A drone's wing ends in a hollow plastic tip, 745 mm long, made of an upper and a lower shell with 1 mm walls. Design the rib that joins the shells to the wing's last ribs, against whose flat outer side it lies. It should fit either wing; 24 a year.

The section has a chord of 980 mm. From the leading edge, with y aft and z up, its outside is level at z = 114 and -59 around the main spar at y = 322, and closes to a thin edge at the tail. The spar's web ends at the rib's inboard face.

The tip has a 3 mm spar of its own, whose two prongs must pass the rib to reach that web. They run more than 54 mm above and below z = 28, within 4.4 mm of y = 322, on the front side in one wing and the rear side in the other. At 4 g the tip lifts with about 300 N.

The tip's spar carries most of the 300 N, so this rib mainly holds two thin shells in shape and gives them an edge to be glued to. That edge is why I take 6 mm plywood. The outline runs 1.15 mm inside the section, for the shell's wall and its glue, and stops at y = 920, where the tail gets too thin.

Inside, the laser cuts a truss: eight triangular openings with struts 10 mm wide and corners rounded to 6 mm. Two 34 mm holes lighten the nose and the tail, where a triangle no longer fits.

The prongs pass through slots cut in from the top and the bottom edge. Each is 8.9 mm wide and centred on y = 322, so it takes a prong on either side, and one rib serves both wings. Between the slots a 108 mm high bridge keeps the front and rear of the rib in one piece.

The model, in CadQuery:

```python
"""Tip rib, drawn flat from the leading edge: x here is the brief's y (aft), y is its z (up), and the thickness runs along z."""

import math
import cadquery as cq

BOND = 0.15  # adhesive between a formed skin and what it lies on
FILM = 0.1  # adhesive between flat faces
THIN_PLY = 3
PLY = 6
CHORD = 980
SKIN = 0.3
CROWN = 54  # flat over and under the spar
WING_NOSE = [(780, 8), 1, (430, 14), 1, (200, 20), 1, (85, 22), 1, (32, 26), 1, (22, 44), 1, (55, 24), 1, (230, 12), 1, (850, 6), 1, (1940, 4)]
WING_BACK, WING_BELLY = (1435, 14), (1400, 6)
TIP_WALL = 1
WEB = 1
SPAR_PLAY = 0.25
RIB_END = 940
RIB_TONGUE = 54
RIB_FLANGE = 12
RIB_STRUT = 10
NOSE_STRUTS = (285, 285, 200, 120, 55)
REAR_STRUTS = (360, 360, 455, 560, 640, 720, 790)


def sin(a):
    return math.sin(math.radians(a))


def cos(a):
    return math.cos(math.radians(a))


def tan(a):
    return math.tan(math.radians(a))


def fair(xs, ys):
    """The curve that a batten takes through the points, as a function of x."""
    h = [b - a for a, b in zip(xs, xs[1:])]
    bend = [0.0] * len(xs)
    for _ in range(40):
        for k in range(1, len(h)):
            kink = (ys[k + 1] - ys[k]) / h[k] - (ys[k] - ys[k - 1]) / h[k - 1]
            bend[k] = (6 * kink - h[k - 1] * bend[k - 1] - h[k] * bend[k + 1]) / (2 * (h[k - 1] + h[k]))

    def at(x):
        k = min(max(sum(a <= x for a in xs) - 1, 0), len(h) - 1)
        t = (x - xs[k]) / h[k]
        return ys[k] * (1 - t) + ys[k + 1] * t + h[k] ** 2 / 6 * (bend[k] * ((1 - t) ** 3 - 1 + t) + bend[k + 1] * (t ** 3 - t))
    return at


def walk(start, heading, steps, inset=0.0):
    """The points of each flat (start, end) and each left-hand arc (start, middle, end) of a profile, inset toward the arcs' centres."""
    (u, v), out = start, []
    for step in steps:
        if isinstance(step, tuple):
            radius, angle = step
            centre = u - radius * sin(heading), v + radius * cos(heading)
            out.append([(centre[0] + (radius - inset) * sin(heading + a), centre[1] - (radius - inset) * cos(heading + a)) for a in (0, angle / 2, angle)])
            heading += angle
            u, v = centre[0] + radius * sin(heading), centre[1] - radius * cos(heading)
        else:
            out.append([(u + run * cos(heading) - inset * sin(heading), v + run * sin(heading) + inset * cos(heading)) for run in (0, step)])
            u, v = u + step * cos(heading), v + step * sin(heading)
    return out


def profile_edges(profile, inset=0.0):
    return [cq.Edge.makeThreePointArc(*map(cq.Vector, points)) if len(points) == 3 else cq.Edge.makeLine(*map(cq.Vector, points)) for points in walk(*profile, inset)]


SIDES = (1, -1)  # upper, lower
NOSE_WALK = walk((0, 0), 180, WING_NOSE)
SPAR_Y = CROWN / 2 - NOSE_WALK[8][-1][0]
WING_TOP = 0.5 - NOSE_WALK[8][-1][1]
WRAP_BOTTOM = WING_TOP + NOSE_WALK[-1][-1][1]
WING_BOTTOM = WRAP_BOTTOM - SKIN - FILM  # the belly skin laps over the wrap
CROWN_END = SPAR_Y + CROWN / 2
LAP = CROWN - NOSE_WALK[-1][-1][0]
SPAR_Z = (WING_TOP + WRAP_BOTTOM) / 2


def back_z(y):
    """Height of the upper skin on its rear flat."""
    radius, angle = WING_BACK
    return WING_TOP - radius * (1 - cos(angle)) - (y - CROWN_END - radius * sin(angle)) * tan(angle)


def wrap_profile(end):
    """The skin from y = end on top, round the nose, to under the spar."""
    radius, angle = WING_BACK
    return (end, back_z(end)), 180 - angle, [(end - CROWN_END - radius * sin(angle)) / cos(angle), WING_BACK, CROWN, *WING_NOSE, LAP]


def belly_profile(end):
    radius, angle = WING_BELLY
    return (CROWN_END - LAP, WING_BOTTOM), 0, [LAP, WING_BELLY, (end - CROWN_END - radius * sin(angle)) / cos(angle)]


def wing_edges(end, inset):
    wrap, belly = profile_edges(wrap_profile(end), inset)[:-1], profile_edges(belly_profile(end), inset)[1:]
    return [*wrap, cq.Edge.makeLine(wrap[-1].endPoint(), belly[0].startPoint()), *belly]


def wing_line(level):
    """The height of the upper (1) or lower (-1) skin, as a function of y."""
    return fair(*zip(*sorted((p.x, p.y) for edge in wing_edges(CHORD - 30, 0) if edge.Length() > 20 for p in edge.positions((0.2, 0.5, 0.8)) if p.y * level > 2)))


TIP_SPAR_ROOM = SPAR_PLAY + WEB + THIN_PLY + 2 * FILM


def truss(struts):
    """The openings between struts that run from the belly to the back and down again."""
    lines = {level: wing_line(level) for level in SIDES}
    nodes = [cq.Vector(y, lines[level](y) - level * RIB_FLANGE, 0) for y, level in zip(struts, (-1, 1) * len(struts))]
    openings = []
    for a, b, c in zip(nodes, nodes[1:], nodes[2:]):
        sides = [(b - c).Length, (c - a).Length, (a - b).Length]
        centre = (a * sides[0] + b * sides[1] + c * sides[2]) * (1 / sum(sides))
        radius = (b - a).cross(c - a).Length / sum(sides)
        corners = [centre + (corner - centre) * (1 - RIB_STRUT / 2 / radius) for corner in (a, b, c)]
        openings.append(
            cq.Workplane("XY")
            .polyline([(p.x, p.y) for p in corners])
            .close()
            .extrude(PLY)
            .edges("|Z")
            .fillet(6)
        )
    return openings


def make_tip_rib():
    edges = wing_edges(RIB_END - 20, TIP_WALL + BOND)
    outline = cq.Wire.assembleEdges([*edges, cq.Edge.makeLine(edges[-1].endPoint(), edges[0].startPoint())])
    rib = cq.Workplane("XY").add(outline).toPending().extrude(PLY)
    for opening in truss(NOSE_STRUTS) + truss(REAR_STRUTS):
        rib = rib.cut(opening)
    rib = rib.cut(cq.Workplane("XY").pushPoints([(40, 8), (805, 14)]).circle(34 / 2).extrude(PLY))
    for level in SIDES:
        v0, v1 = sorted((SPAR_Z + level * RIB_TONGUE, level * 200))
        rib = rib.cut(cq.Workplane("XY").center(SPAR_Y, (v0 + v1) / 2).rect(2 * TIP_SPAR_ROOM, v1 - v0).extrude(PLY))
    return rib


result = make_tip_rib()
```
